- Holds three cable bundles inside a robot's column, so that a pull on the connector panel's leads doesn't reach the cables above.
- It screws to a tongue on the upper rim of the panel's window. The tongue is 9 mm thick, with two M4 threads 48 mm apart; its free edge lies 7 mm below them. Two more M4 threads, 76 mm apart at the same height, carry earth terminals, which must stay clear.
- The tongue lies in a pocket 120 mm wide, from 11 mm below the threads to 9 mm above, and 7 mm deep. The panel closes over it.
- Bundles: one of 7 mm in the middle, one of 12 mm at 12.8 mm to each side. They run upward, some 70 to 80 mm inside the tongue's face.
- Pull: 50 N along the column.
- It goes in through the window. 200 a year.

This is a strip that reaches round a tongue, so it is laser-cut from 1.9 mm DC01 steel, tumbled and bent twice. Tumbling takes the sharp edges off the lip and its slots, where cables and ties bear. Zinc plating is enough inside the column.

The foot lies in the pocket under two M4 screws. Sheet and screw heads take 5.9 mm of its 7 mm depth, so the panel closes flat. The leg passes 2 mm below the tongue's edge and reaches 75 mm inward. An 18 mm lip turns back up there, parallel to the foot, and the bundles lie along it.

The 50 N pull acts along the bundles, up to 80 mm from the foot. The foot is weakest across its screw holes, which leave 51 mm of its 60 mm width: 50 × 80 / 30.7 mm³ = 130 MPa, just below DC01's least yield of 140 MPa.

Six slots, 6.4 mm apart, take cable ties. Each bundle lies between two of them, so one tie holds it without touching its neighbour.

The part in CadQuery (millimetres):

```python
"""Harness bracket. The origin lies on the foot's outer face, 11 mm below the screws; -x runs up the panel, and z inward.
BRACKET_Y and the second numbers in BRACKET_SCREWS are heights above the panel's middle."""

import cadquery as cq

CLEARANCE = {2: 2.4, 2.5: 2.9, 3: 3.4, 4: 4.5, 5: 5.5, 6: 6.6}
SHEET = 1.9
TIE_SLOT, TIE_PITCH = (4, 2), 6.4
BRACKET_Y, BRACKET_WIDTH, BRACKET_FOOT, BRACKET_REACH, BRACKET_LIP, BRACKET_TIES = 79, 60, 17, 75, 18, 13
BRACKET_SCREWS = ((-24, 90), (24, 90))


def angle_section(foot, reach, lip):
    """A sheet angle with its outer corner at the origin: the foot along -x, the leg along +y, and a lip that turns back over the foot."""
    points = [
        (0, 0),
        (0, reach),
        (-lip, reach),
        (-lip, reach - SHEET),
        (-SHEET, reach - SHEET),
        (-SHEET, SHEET),
        (-foot, SHEET),
        (-foot, 0),
        (0, 0),
    ]
    return (
        cq.Sketch()
        .polygon(points)
        .vertices(">>X[-2]")
        .fillet(SHEET)
        .reset()
        .vertices(">X")
        .fillet(2 * SHEET)
        .reset()
    )


bracket = (
    cq.Workplane("XZ")
    .placeSketch(angle_section(BRACKET_FOOT, BRACKET_REACH, BRACKET_LIP))
    .extrude(BRACKET_WIDTH / 2, both=True)
)

bracket = (
    bracket.copyWorkplane(cq.Workplane("XY", origin=(-BRACKET_TIES, 0, BRACKET_REACH)))
    .rarray(1, TIE_PITCH, 1, 6)
    .rect(*TIE_SLOT)
    .cutBlind(-SHEET)
)

bracket = (
    bracket.copyWorkplane(cq.Workplane("XY", origin=(0, 0, SHEET)))
    .pushPoints([(BRACKET_Y - y, x) for x, y in BRACKET_SCREWS])
    .hole(CLEARANCE[4], SHEET)
)

result = bracket
```
